- Foot of a small table-top robot arm. It holds the servo that turns the arm, and two circuit boards. 300 a year.
- Datum: the turning axis at table level, z up, arm forward to -y.
- Servo: 28.5 wide, 46.5 long, 34 high, upright, from y = -11.25 to 35.25. M2.5 threads in its underside at x ±11, y -8 and 32. Two lead sockets in the underside at x ±10.5, y 14.6; the leads must get out sideways.
- Bus board: 42 x 33, centred at (45.2, 49.4), holes 37 x 28, on hexagon standoffs M2.5 x 8, 5 across flats.
- Converter board: 68 x 27, centred at (-54.85, 52.3), pins 2.1 below it. Holes for 2 mm tapping screws at (29.5, ±10.3) and (-24.5, 0) from its centre.
- A clamp foot of 25 mm bears behind the servo.
- Loads: 1.5 N m overturning when the shoulder stalls, and 1.5 N m about the axis.
- Room: 200 x 120 mm on the table.

The servo wants a socket, the clamp a clear floor and the boards two flat places, so I draw a channel with a plate on each side. It is printed in PLA with the underside on the bed, and everything rises from there without supports.

The channel is 37 wide over its 4 mm walls, which leaves 29 for the 28.5 servo. A 2 mm rib stops the servo lengthwise, and four countersunk screws hold it from below. With the arm out sideways, 1.5 N m over the 22 mm spacing is 68 N on two screws.

Windows in the floor lie under the sockets, and V-notches let the leads out under the walls. A V prints without a flat ceiling.

The bus board's bosses have hexagon pockets, 5.2 across flats, so the standoffs can't turn while they are screwed. The converter sits between corner posts on three studs 3.2 high, which keep its pins off the shelf. Their uneven pattern lets it fit one way only.

The model, in FreeCAD:

```python
"""Base."""

import math

import FreeCAD as App
import Part
from FreeCAD import Vector

PLATE = 3  # floors and plates of the prints
FIT = 0.1  # gap between the servo and its rib
LEAD_IN = 0.4
M25_HOLE = 2.9
M25_CONE = 5.6
BIG_LEN = 46.5
BIG_NOSE = 11.25
BIG_TAIL = BIG_LEN - BIG_NOSE
BIG_CORNERS = [(x, y) for x in (-11, 11) for y in (-8, 32)]  # XL430 corner fixings, 22 x 40
BASE_W, BASE_FRONT, BASE_REAR, BASE_H, BASE_WALL = 37, -12, 68, 9, 4
NOTCH_Y, NOTCH_W, NOTCH_H = 14, 12, 6
SPINE_W = 14  # floor between the two cable notches
STOP_T, STOP_H = 2, 2  # rib behind the servo
DECK_X, DECK_FRONT = 68, 31
BOSS_D, BOSS_H, BOSS_HEX = 8, 5, 5.2
SHELF_X, SHELF_FRONT, POST_LEG, POST_WALL, POST_H = -91.2, 36.6, 4.5, 2, 5
BUS_CENTRE = (45.2, 49.4)
BUS_HOLE_PITCH = (37, 28)
BUS_HOLES = [(i * BUS_HOLE_PITCH[0] / 2, j * BUS_HOLE_PITCH[1] / 2) for i in (-1, 1) for j in (-1, 1)]
CONVERTER_CENTRE = ((SHELF_X - BASE_W / 2) / 2, (SHELF_FRONT + BASE_REAR) / 2)
CONVERTER_HOLES = [(29.5, -10.3), (29.5, 10.3), (-24.5, 0)]
STUD_D, STUD_H, STUD_PILOT, STUD_BORE = 5.4, 3.2, 1.6, 5.2  # the converter's seats keep its pins off the shelf
CONVERTER = Vector(*CONVERTER_CENTRE, PLATE + STUD_H)
BOSSES = [(BUS_CENTRE[0] + x, BUS_CENTRE[1] + y) for x, y in BUS_HOLES]


def prism(points, direction):
    """A closed outline, extruded."""
    return Part.Face(Part.makePolygon(points + points[:1])).extrude(direction)


inner = BASE_W - 2 * BASE_WALL

# channel: the servo in front, the table clamp behind
half = [
    (inner / 2, PLATE),
    (inner / 2, BASE_H - LEAD_IN),
    (inner / 2 + LEAD_IN, BASE_H),
    (BASE_W / 2, BASE_H),
    (BASE_W / 2, 0),
]
outline = half + [(-x, z) for x, z in reversed(half)]
channel = prism([Vector(x, BASE_FRONT, z) for x, z in outline], Vector(0, BASE_REAR - BASE_FRONT, 0))

# the servo stops against this rib
stop_y, stop_top = BIG_TAIL + FIT, PLATE + STOP_H
outline = [
    (stop_y, PLATE),
    (stop_y, stop_top - LEAD_IN),
    (stop_y + LEAD_IN, stop_top),
    (stop_y + STOP_T, stop_top),
    (stop_y + STOP_T, PLATE),
]
rib = prism([Vector(-inner / 2, y, z) for y, z in outline], Vector(inner, 0, 0))

# deck of the bus board, shelf of the converter
deck = Part.makeBox(DECK_X - BASE_W / 2, BASE_REAR - DECK_FRONT, PLATE, Vector(BASE_W / 2, DECK_FRONT, 0))
shelf_w, shelf_l = -SHELF_X - BASE_W / 2, BASE_REAR - SHELF_FRONT
shelf = Part.makeBox(shelf_w, shelf_l, PLATE, Vector(SHELF_X, SHELF_FRONT, 0))

# corner posts
posts = Part.makeBox(shelf_w, shelf_l, POST_H, Vector(SHELF_X, SHELF_FRONT, PLATE))
for along, across in ((POST_WALL, POST_WALL), (POST_LEG, 0), (0, POST_LEG)):
    posts = posts.cut(
        Part.makeBox(
            shelf_w - 2 * along,
            shelf_l - 2 * across,
            POST_H,
            Vector(SHELF_X + along, SHELF_FRONT + across, PLATE),
        )
    )

# seats of the converter
studs = [Part.makeCylinder(STUD_D / 2, STUD_H, CONVERTER + Vector(x, y, -STUD_H)) for x, y in CONVERTER_HOLES]
bosses = [Part.makeCylinder(BOSS_D / 2, BOSS_H, Vector(x, y, PLATE)) for x, y in BOSSES]

base = channel.multiFuse([rib, deck, shelf] + posts.Solids + studs + bosses).removeSplitter()

for x, y in CONVERTER_HOLES:
    base = base.cut(Part.makeCylinder(STUD_PILOT / 2, STUD_BORE, CONVERTER + Vector(x, y, 0), Vector(0, 0, -1)))

# pockets keep the standoffs from turning
corner = BOSS_HEX / 2 / math.cos(math.pi / 6)
for x, y in BOSSES:
    points = [
        Vector(x + corner * math.cos(i * math.pi / 3), y + corner * math.sin(i * math.pi / 3), PLATE)
        for i in range(6)
    ]
    base = base.cut(prism(points, Vector(0, 0, BOSS_H)))

for side in (-1, 1):  # the servo's leads leave under the walls
    x = side * SPINE_W / 2
    points = [
        Vector(x, NOTCH_Y - NOTCH_W / 2, 0),
        Vector(x, NOTCH_Y + NOTCH_W / 2, 0),
        Vector(x, NOTCH_Y, NOTCH_H),
    ]
    base = base.cut(prism(points, Vector(side * BASE_W / 2, 0, 0)))
    # window under the socket
    window_w = (inner - SPINE_W) / 2
    window_x = side * (SPINE_W + inner) / 4 - window_w / 2
    base = base.cut(Part.makeBox(window_w, NOTCH_W, PLATE, Vector(window_x, NOTCH_Y - NOTCH_W / 2, 0)))

for x, y in BIG_CORNERS + BOSSES:  # screws from below
    shaft = Part.makeCylinder(M25_HOLE / 2, BASE_H, Vector(x, y, 0))
    head = Part.makeCone(M25_CONE / 2, M25_HOLE / 2, (M25_CONE - M25_HOLE) / 2, Vector(x, y, 0))
    base = base.cut(shaft).cut(head)

result = base.removeSplitter()
Part.show(result)
```
